This block closes one end of a robot's upper arm and holds the end bearing of a worm. Origin is the joint axis in the link's middle; z runs along the link toward its other end.

Two side plates stand at y = ±35 and end at z = -45. At z = -37.5 they have 6 mm dowels at x = -66 and -48, which enter the block by 8 mm and the plates, also of 6061, by 4 mm, and M5 screws at x = -79 and -35. Covers with M3 screws close the link at x = -93 and x = 42.

The worm's axis lies at x = -56.5, along z. Its 7003 bearing (17 × 35 × 10) has its inner face at z = -30. The worm wheel has a radius of 41.3 mm, is 28 mm wide and needs 1 mm of air.

Worm thrust toward this end peaks at 6.7 kN. Salt spray outside, dry inside. 24 a year.

The bearing needs depth and the rest does not, so the block has two thicknesses: 15 mm in front, round the bearing, and 6 mm behind. It is milled from 6061 and anodised.

The bearing's seat is 10 mm deep and leaves a 5 mm floor whose ring takes the thrust: 6.7 kN / (π × 35 × 5) = 12 MPa in shear. A 31 mm relief, 1 mm deeper, keeps the floor off the inner ring.

The wheel's rim would cut into the 6 mm part, so a pocket 40 × 34 mm goes down to z = -42.3. That gives the 1 mm of air and leaves 2.7 mm to keep the end closed.

Four dowels carry the thrust into the side plates, 1.7 kN each, or 35 MPa on 6 × 8 mm in the block and 70 MPa on 6 × 4 mm in the plates, about a quarter of 6061's yield. Their holes are reamed in a jig so that the worm's seat lines up.

The part in OpenSCAD (millimetres):

```openscad
// Arm end.

$fn = 96;
eps = 0.01;

SEAT_PRESS = 0.02;  // a ball bearing is this tight in its aluminium seat (M7), which grows away from it by as much at 60 C
LEAD_IN = 0.5;
SHEET = 2;
SQUEEZED = 0.8;
COVER = SHEET + SQUEEZED;

// ISO 261 coarse
function pitch(d) = lookup(d, [[3, 0.5], [4, 0.7], [5, 0.8], [6, 1], [8, 1.25], [12, 1.75]]);

RIM = 8;
UPPER_HALF = 43;
UPPER_FRONT = -93;
UPPER_REAR = 42;
UPPER_END = 45;
UPPER_INNER = UPPER_HALF - RIM;

// The worm-driven joint, about the wheel's centre
gear_module = 3;
teeth = 25;
worm_d = 38;
face = 28;
dowel = 6;
end_at = 30;
bearing_outside = 35;  // 7003
bearing_wide = 10;
radius = gear_module * teeth / 2;
rim = round(10 * (radius + 1.27 * gear_module)) / 10;  // The wheel's largest radius, on each side of its throat.
centre = radius + worm_d / 2;

WHEEL_ROOM = 1;
DOWEL_LONG = 12;
DOWEL_PROUD = 4;
STEP_T = 6;

// The room that a round tool leaves, from its [diameter, depth] pairs; it enters from +z.
module bit(profile) {
    rotate_extrude()
        polygon(concat(
            [[0, eps], [profile[0][0] / 2, eps]],
            [for (p = profile) [p[0] / 2, -p[1]]]
        ));
}

// A blind thread, with the tap's run-out and the drill's point, for a screw whose head bears at z = 0.
module tapped(d, length) {
    core = d - pitch(d);
    end = length + 1.5 * pitch(d);
    drilled = end + 2 * pitch(d);
    bit([[d, 0], [d, end], [core, end], [core, drilled], [0, drilled + 0.3 * core]]);
}

module reamed(d, depth) {
    bit([[d, 0], [d, depth], [0, depth + 0.3 * d]]);
}

// The worm's two angular bearings stand face to face, and the shoulders take its thrust; the shims that set their play are left out.
module worm_seat(through) {
    d = bearing_outside - SEAT_PRESS;
    shoulder = bearing_outside - 4;
    bit([
        [d + 2 * LEAD_IN, 0], [d, LEAD_IN], [d, bearing_wide],
        [shoulder, bearing_wide], [shoulder, bearing_wide + through], [0, bearing_wide + through]
    ]);
}

// Clears the worm wheel's rim.
module wheel_pocket(long) {
    r = 4.5;
    translate([0, 0, -(rim + WHEEL_ROOM)])
        linear_extrude(STEP_T)
            offset(r = r)
                square([long - 2 * r, face + 6 - 2 * r], center = true);
}

difference() {
    union() {
        translate([UPPER_FRONT, -UPPER_INNER, -UPPER_END])
            cube([UPPER_REAR - UPPER_FRONT, 2 * UPPER_INNER, STEP_T]);
        translate([UPPER_FRONT, -UPPER_INNER, -UPPER_END])
            cube([-end_at - UPPER_FRONT, 2 * UPPER_INNER, UPPER_END - end_at]);
    }

    wheel_pocket(40);

    translate([-centre, 0, -end_at])
        worm_seat(1);

    for (s = [-1, 1]) {
        // The dowels line the seat up with the others, and take the worm's thrust.
        for (x = [-66, -48])
            translate([x, s * UPPER_INNER, -37.5])
                rotate([-s * 90, 0, 0])
                    reamed(dowel, DOWEL_LONG - DOWEL_PROUD + 1);

        // End screws, through the side plates
        for (x = [-79, -35])
            translate([x, s * UPPER_HALF, -37.5])
                rotate([-s * 90, 0, 0])
                    tapped(5, 16);

        // Front cover screws
        translate([UPPER_FRONT - COVER, s * 13, -41])
            rotate([0, -90, 0])
                tapped(3, 6);

        // Knuckle cover screws
        translate([UPPER_REAR + COVER, s * 13, -41.5])
            rotate([0, 90, 0])
                tapped(3, 6);
    }
}
```
